Two opposed taper roller bearings, 65 x 100 x 23, carry the swinging arm of a sack manipulator on a fixed spindle. Their outer rings are held by circlips in the hub, backs 23 mm apart. A slotted locknut M65 x 2 presses the inner rings together from above. Something between those rings has to decide how much play is left, so that the fitter can simply draw the nut tight.

- Spindle: 65 mm, running through the part.
- Faces to press on: the small ends of the inner rings, from 65 to about 72 mm across, nominally 23 mm apart.
- Room outside: the circlips' lugs reach in to 85 mm.
- Motion: none against the spindle or the inner rings.
- Surroundings: greased and sealed.
- Quantity: 300 a year.

Only one size matters here: the distance between the two end faces. It sets the bearings' play, so the part is a plain sleeve, faced to the length that leaves them without play, nominally 23 mm.

The bore of 66 mm slips over the 65 mm spindle without guiding on it. The outside of 74 mm covers nearly the whole face of each inner ring, and stays 5.5 mm clear of the circlips' lugs.

That leaves a 4 mm wall and 880 mm² of section. Every 10 kN of clamping adds only 11 MPa, so the sleeve hardly shortens as the nut is tightened. S355 is ample, and nothing slides on it, so it needs no hardening.

Drawn tube 75 x 5 leaves half a millimetre to turn off inside and outside. The lathe then parts it off and faces both ends parallel.

The part in CadQuery (millimetres):

```python
"""Swing sleeve. Its length sets the bearings, so that the locknut can be drawn tight."""

import cadquery as cq

t, b = 23, 23  # ISO 355 32013
HUB_SEATS = (38, 61)  # the outer rings' backs, each against a circlip in the plain bore
bore, od = 66, 74
w = HUB_SEATS[1] - HUB_SEATS[0] + 2 * (t - b)  # between the inner rings, faced to suit

result = cq.Workplane("XY").circle(od / 2).circle(bore / 2).extrude(w)
```
